Design the cover for the right-hand track's wheels, to keep hands and feet out of the running gear. 200 a year. Coordinates are y along the vehicle and z up from the ground. Six axle ends lie in one plane, each with an M6 thread: z 90 at y -328, -138, 52 and 242, and z 233 at y -318 and -8. The belt's edge runs 8.5 mm inside that plane and can float 2.5 mm outward. Its lower run lies below z 30. The inner face of its upper run is above z 275 from y -367 to the sprocket, whose axis is at y 412, z 193. The idler, at y -628, z 90, moves and needn't be covered.

A spanner must reach two M16 nuts at z 148, between y -410 and -372, with the cover on. Someone may push 200 N on either end. Mud has to get out.

A flat sheet on the six axle ends needs no brackets and keeps the 8.5 mm to the belt. The ends overhang the screws by up to 300 mm, so stiffness decides the shape. I use 2.5 mm S355 with a 15 mm lip folded inward along top and bottom. The lips lie at about z 265 and 55, between the belt's two runs. With 200 N on the nose's tip the weakest section is at y -367, where the window cuts the sheet and the top lip only begins. It takes 200 x 257 = 51,400 N mm on a modulus of about 165 mm³, so stress is estimated at 310 MPa. That is little below the yield of 355 MPa, and is to be tested. At y -386, where the holes for the lid's nuts are, 200 x 238 = 47,600 N mm on about 161 mm³ gives 295 MPa.

The sheet runs 1,108 mm, from a rounded nose short of the idler's axis to a round tail about the sprocket's. A window 52 x 90 mm centred at y -386, z 153 exposes both tension nuts. Seven chevrons and four slanted slits let mud out. Screw holes are 7.5 mm, because welded axle positions vary. Laser and two folds make it. Before the folds, a brush machine breaks the cut edges 0.3 mm for hands; the model shows them sharp.

Left open, the window would pass a hand to wheels that turn 25 mm behind the sheet. A steel lid, 72 x 130 mm, closes it on two M5 screws, in rivet nuts at z 98 and 208. It comes off for the spanner while the cover stays on, and push-on washers keep the screws in it. The lid is a part of its own, cut from the same sheet with two 5.5 mm holes 110 mm apart. One goes with every cover, and the vehicle mustn't be driven without it.

Nose and tail are plain: a 50 mm hole in the nose would also pass a hand to the wheels, and a 32 mm hole in the tail would pass fingers toward the sprocket. The chevrons are 8 mm wide along y, which is 5.7 mm across their arms. At 15 mm, which is 10.6 mm across, they would pass fingers to the wheels. Mud gets out through chevrons and slits, and through the 25 mm between the lower lip and the belt. Fingers still fit between lips and belt, so a hand-crush warning sign is stuck on the nose.

The part in build123d (millimetres):

```python
"""Right guard. The sizes are in the vehicle's y and z, but the finished part is mirrored: its x runs against the vehicle's y, its y is the height from the ground, and its z runs inward from the outer face."""

import math
from build123d import *

LOOSE_M6 = 7.5  # where a welded frame places the thread
CARCASS_T, LUG_H = 18, 12
WHEEL_D = 120
AXLE_Z = CARCASS_T + LUG_H + WHEEL_D / 2
ROLLER_PITCH = 190
ROLLER_Y = [-328 + k * ROLLER_PITCH for k in range(4)]
CARRIER_Y, CARRIER_Z = (-318, -8), 233
FIXED_AXLES = [(y, AXLE_Z) for y in ROLLER_Y] + [(y, CARRIER_Z) for y in CARRIER_Y]
DRIVE_Y, DRIVE_Z = 412, 193
GUARD_T = 2.5
GUARD_LIP = 15
GUARD_LOW, GUARD_HIGH = 60, 260  # where the lips' bends begin
GUARD_NOSE, GUARD_NOSE_R = (-558, 126), 66
GUARD_TAIL_R = 72
GUARD_SHOULDER_Y, GUARD_EAR_Y, GUARD_HEEL = -367, 250, (268, 53)
WINDOW_Y, WINDOW_W, WINDOW_H = -386, 52, 90
LID_NUT_Z, LID_NUT_HOLE = (98, 208), 7  # M5 rivet nuts, for the steel lid that closes the window
CHEVRON_Y, CHEVRON_Z, CHEVRON_ARM, CHEVRON_W = (-437, -260, -181, -95, 4, 93, 183), 153, 46, 8  # 5.7 across the arms keeps fingers out
SLIT_Y, SLIT_Z, SLIT_RUN, SLIT_RISE, SLIT_H, SLIT_PITCH, SLITS = 234, 95, 96, 56, 6, 28, 4


def polar(centre, r, angle):
    return centre[0] + r * math.cos(angle), centre[1] + r * math.sin(angle)


def tangent_angle(a, ra, b, rb):
    """Direction of the outward normal of the line from circle a to circle b, going round anticlockwise."""
    return math.atan2(b[1] - a[1], b[0] - a[0]) - math.acos((ra - rb) / math.dist(a, b))


def lipped(web, t, lips):
    """A sheet with lips folded up at an inner radius of one thickness. A lip: middle of the bend's start, turn from +y, length, height."""
    with BuildPart() as part:
        extrude(web, amount=t, dir=(0, 0, 1))
        for at, turn, length, height in lips:
            with BuildSketch(Plane(Pos(*at) * Rot(0, 0, turn) * Location(Plane.YZ))):
                with BuildLine():
                    RadiusArc((0, 0), (2 * t, 2 * t), -2 * t)
                    Polyline((2 * t, 2 * t), (2 * t, height), (t, height), (t, 2 * t))
                    RadiusArc((t, 2 * t), (0, t), t)
                    Line((0, t), (0, 0))
                make_face()
            extrude(amount=length / 2, both=True)
    return part.part


GUARD_LIPS = [(((GUARD_SHOULDER_Y + DRIVE_Y) / 2, GUARD_HIGH), 0, DRIVE_Y - GUARD_SHOULDER_Y, GUARD_LIP),
              (((GUARD_NOSE[0] + GUARD_EAR_Y) / 2, GUARD_LOW), 180, GUARD_EAR_Y - GUARD_NOSE[0], GUARD_LIP)]


def guard_web():
    tail, shoulder = (DRIVE_Y, DRIVE_Z), (GUARD_SHOULDER_Y, GUARD_HIGH)
    tail_start = polar(tail, GUARD_TAIL_R, tangent_angle(GUARD_HEEL, 0, tail, GUARD_TAIL_R))
    tail_end = polar(tail, GUARD_TAIL_R, math.asin((GUARD_HIGH - DRIVE_Z) / GUARD_TAIL_R))
    nose_start = polar(GUARD_NOSE, GUARD_NOSE_R, tangent_angle(shoulder, 0, GUARD_NOSE, GUARD_NOSE_R))
    nose_end, relief = (GUARD_NOSE[0], GUARD_LOW), 1.5 * GUARD_T
    with BuildSketch() as web:
        with BuildLine():
            Polyline(nose_end, (GUARD_EAR_Y, GUARD_LOW), (GUARD_EAR_Y, GUARD_LOW + GUARD_T), (GUARD_EAR_Y + relief, GUARD_LOW + GUARD_T),
                     (GUARD_EAR_Y + relief, GUARD_HEEL[1]), GUARD_HEEL, tail_start)
            ThreePointArc(tail_start, polar(tail, GUARD_TAIL_R, 0), tail_end)
            Polyline(tail_end, shoulder, nose_start)
            ThreePointArc(nose_start, polar(GUARD_NOSE, GUARD_NOSE_R, math.pi), nose_end)
        make_face()
        with Locations((WINDOW_Y, CHEVRON_Z)):  # a spanner reaches the tension nut here, with the lid off
            Rectangle(WINDOW_W, WINDOW_H, mode=Mode.SUBTRACT)
        with Locations(*[(y, CHEVRON_Z) for y in CHEVRON_Y]):
            arm, w = CHEVRON_ARM, CHEVRON_W
            Polygon((0, 0), (-arm, arm), (-arm - w, arm), (-w, 0), (-arm - w, -arm), (-arm, -arm), align=None, mode=Mode.SUBTRACT)
        with Locations(*[(SLIT_Y, SLIT_Z + k * SLIT_PITCH) for k in range(SLITS)]):
            Polygon((0, 0), (SLIT_RUN, SLIT_RISE), (SLIT_RUN, SLIT_RISE + SLIT_H), (0, SLIT_H), align=None, mode=Mode.SUBTRACT)
    return web.sketch


def make_left_guard():
    with BuildPart() as guard:
        add(lipped(guard_web(), GUARD_T, GUARD_LIPS))  # cut edges drawn sharp: a brush machine breaks them 0.3
        with Locations(*FIXED_AXLES):
            Hole(LOOSE_M6 / 2)
        with Locations(*[(WINDOW_Y, z) for z in LID_NUT_Z]):
            Hole(LID_NUT_HOLE / 2)
    return guard.part


with BuildPart() as guard:
    mirror(make_left_guard(), about=Plane.YZ)

result = guard.part
```
